This is the outer half of a robot's left forearm skin, just below the elbow. The other half meets it at x = 0.

Datum: on the forearm's centre line, level with the elbow axis; x outward, y backward, z up. The elbow axis runs along x at y = -24.
- The metal lug that drives the forearm: x = 35 to 42, 27 mm radius about the elbow axis, narrowing to y = -20 to 5 at z = -43. It has M3 threads in its outer face at y = -11 and -1.5, z = -32.5.
- A round elbow cap over the lug, 30 mm in radius up to x = 48, with a hub of 21 mm radius that reaches x = 50.5. It is hollowed out for this skin: its rim overlaps the skin from x = 45.1 outward, and beneath the rim its middle is 22.2 mm in radius. The cap is fitted first, and the skin slides up under its rim from below.
- The upper arm's end turns within 29.3 mm of the elbow axis, inboard of x = 34.
- A servo 40 mm across on the centre line, z = -43 to -87.
- A cuff of 39.3 mm radius starts at z = -93 and turns.

It carries only touch and light knocks. 50 a year, painted.

The skin has to change from a round forearm to a flat-sided elbow within 90 mm, and at 50 a year only a toolless process suits that. It is sintered from PA12, smoothed and painted, with a 1.8 mm wall.

At its lower edge, z = -89, the section is mainly a 42 mm radius, and 4 mm stay free to the turning cuff. Higher up it swells outward to x = 44.3, so it passes outside the lug.

The upper edge is cut to stay below the upper arm's end: 39 mm under the elbow axis near the middle and 28.5 mm at x = 34. There the skin runs about 16 mm or more ahead of or behind the axis, so at √(28.5² + 16²) = 33 mm from it the edge still clears the upper arm's 29.3 mm. It rises steeply only beyond that, where nothing turns against it. Round the hub it is cut out with a 22.5 mm radius.

Two countersunk M3 screws pull it onto the lug through short bosses that stand on the lug's face.

The price of this outline is thin points at the upper edge, in places under 0.8 mm. They may chip, and need care in smoothing.

The model, in CadQuery:

```python
"""Left outer forearm cover."""

import math
import cadquery as cq

ELBOW_AHEAD = 24
ELBOW_X = 27
LUG_T = 7
LUG_R = 27
HUB_R = 22
SERVO_SEAT = -43
FOOT_Y, LUG_SCREWS = (-20, 5), [(-11, -32.5), (-1.5, -32.5)]
FORE_R = 42
FORE_SEAM = -89
FORE_OUT = 44.3
FORE_CHEEK = [  # z, and the circles (x, y, r) by which the cover swells round the elbow's lug, in front and behind
    (FORE_SEAM, (11, -5.2, 30), (12.1, 1, 30)),
    (-68, (18.5, -10, 23), (20, 2, 23)),
    (-45, (33.3, -19, 11), (33.3, 3, 11)),
    (-20, (37, -41, 7.3), (37, 2, 7.3)),
    (8, (37, -49, 7.3), (37, 0, 7.3)),
]
M3_CLEAR = 3.4
M3_COUNTERSUNK = 6.72
ARM_NOSE = 8
LUG_X = ELBOW_X + ARM_NOSE


def belt(work, *circles):
    """A wire drawn anticlockwise round circles (u, v, r), as a belt runs: r = 0 is a corner."""
    normals = []
    for (u0, v0, r0), (u1, v1, r1) in zip(circles, circles[1:] + circles[:1]):
        normals.append(math.atan2(v1 - v0, u1 - u0) - math.acos((r0 - r1) / math.hypot(u1 - u0, v1 - v0)))
    for k, (u, v, r) in enumerate(circles):
        sweep = (normals[k] - normals[k - 1]) % math.tau
        angles = [normals[k - 1] + sweep * f for f in (0, 0.5, 1)]
        first, middle, last = [(u + r * math.cos(a), v + r * math.sin(a)) for a in angles]
        work = work.lineTo(*first) if k else work.moveTo(*first)
        if r:
            work = work.threePointArc(middle, last)
    return work.close()


def forearm_leg(grow):
    front, back, sole = FOOT_Y[0] - grow, FOOT_Y[1] + grow, SERVO_SEAT - grow
    return belt(
        cq.Workplane("YZ", origin=(20, 0, 0)),
        (-ELBOW_AHEAD, 0, LUG_R + grow), (front, sole, 0), (back, sole, 0), (back, SERVO_SEAT + LUG_T, 0),
    ).extrude(LUG_X + LUG_T - 20)


def over_covers():
    """What lies above the forearm covers' upper edge (x, z), which rises to a point on the elbow's cheek."""
    edge = (
        cq.Sketch()
        .polygon([
            (-50, -52), (5, -39), (LUG_X - 1, -31), (LUG_X + LUG_T, -9),
            (FORE_OUT + 1.5, 3), (FORE_OUT + 1.5, 10), (-50, 10), (-50, -52),
        ])
        .vertices(cq.selectors.NearestToPointSelector((5, -39, 0)))
        .fillet(60)
        .reset()
        .vertices(cq.selectors.NearestToPointSelector((LUG_X - 1, -31, 0)))
        .fillet(14)
        .reset()
    )
    return cq.Workplane("XZ", origin=(0, 60, 0)).placeSketch(edge).extrude(130)


def cover_notch():
    """What the outer forearm cover leaves free round the elbow's axis."""
    return belt(
        cq.Workplane("YZ", origin=(LUG_X - 1, 0, 0)),
        (-ELBOW_AHEAD, 0, HUB_R + 0.5), (30, -22, 0), (30, 40, 0), (-60, 40, 0), (-60, 10.3, 0),
    ).extrude(60 - (LUG_X - 1))


def forearm_body(inset):
    sections = []
    for z, (xf, yf, rf), (xb, yb, rb) in FORE_CHEEK:
        height = z - inset if z == FORE_SEAM else z
        section = belt(
            cq.Workplane("XY", origin=(0, 0, height)),
            (0, 0, FORE_R - inset), (xf, yf, rf - inset), (xb, yb, rb - inset),
        )
        sections.append(section.val())
    return cq.Workplane(obj=cq.Solid.makeLoft(sections))


inner_side = cq.Workplane("XY", origin=(-60, -70, FORE_SEAM - 1)).box(60.15, 130, 41 - FORE_SEAM, centered=False)

cover = (
    forearm_body(0)
    .cut(forearm_body(1.8))
    .cut(over_covers())
    .cut(inner_side)
    .cut(cover_notch())
    .cut(forearm_leg(0.3))
)

seats = cq.Workplane("YZ", origin=(FORE_OUT + 0.2, 0, 0)).pushPoints(LUG_SCREWS)
bosses = seats.circle(7.5 / 2).extrude(LUG_X + LUG_T - FORE_OUT - 0.2)
head_room = seats.circle(6.8 / 2).extrude(3)

result = (
    cover.union(bosses)
    .copyWorkplane(seats)
    .pushPoints(LUG_SCREWS)
    .cskHole(M3_CLEAR, M3_COUNTERSUNK, 90, depth=3)
    .cut(head_room)
)
```
